A pneumatic cylinder lifts the boom of a robot tool. Two of these parts hold the pin at its foot, one on each side.

- Datum: the pin's axis. The pin is 16 mm across.
- They stand on an aluminium plate whose face is 28 mm below the datum. The gap between them is 41 mm.
- The cylinder's end cap, 75 mm square, starts 23 mm above the datum. The cylinder leans up to 8° as it works.
- It pushes with 1,870 N and pulls with 1,680 N, shared by the pair.
- The pin must pass freely through both.
- Wet with coolant at times.
- 200 a year.

Each lug carries half of 1,870 N, or 935 N, so stiffness and weldability matter more than strength.

I cut it by laser from 10 mm 6061-T6, which welds to the aluminium plate below. On a 16 mm pin, 10 mm of thickness gives 935 / (16 × 10) = 6 MPa of bearing pressure, low enough for a bore without a bush. The bore is reamed through both lugs after welding, because welding pulls them out of line.

The lug is 46 mm wide, for a long weld at its foot. It ends 18 mm above the pin. When the cylinder leans 8°, its cap comes down to about 20 mm above the pin's axis at the lug's edge, so even a square corner would just pass. The top corners are rounded to 17 mm, which makes that gap safe and leaves a more even wall round the bore.

The model, in FreeCAD:

```python
"""Cylinder lug."""

import FreeCAD as App
import Part
from FreeCAD import Vector

FOOT_Z = 79
TOOL_PLATE = 10
TAIL_PIN_D = 16
LUG_Z = 117
LUG_WIDTH = 46
LUG_DROP = FOOT_Z + TOOL_PLATE - LUG_Z
LUG_TOP = 18
CORNER_RADIUS = 17

piece = Part.makeBox(LUG_WIDTH, LUG_TOP - LUG_DROP, TOOL_PLATE, Vector(-LUG_WIDTH / 2, LUG_DROP, 0))
top_corners = [
    e for e in piece.Edges
    if abs(e.CenterOfMass.y - LUG_TOP) < 0.01 and abs(e.CenterOfMass.z - TOOL_PLATE / 2) < 0.01
]
piece = piece.makeFillet(CORNER_RADIUS, top_corners)
piece = piece.cut(Part.makeCylinder(TAIL_PIN_D / 2, TOOL_PLATE + 2, Vector(0, 0, -1)))

result = piece
Part.show(result)
```
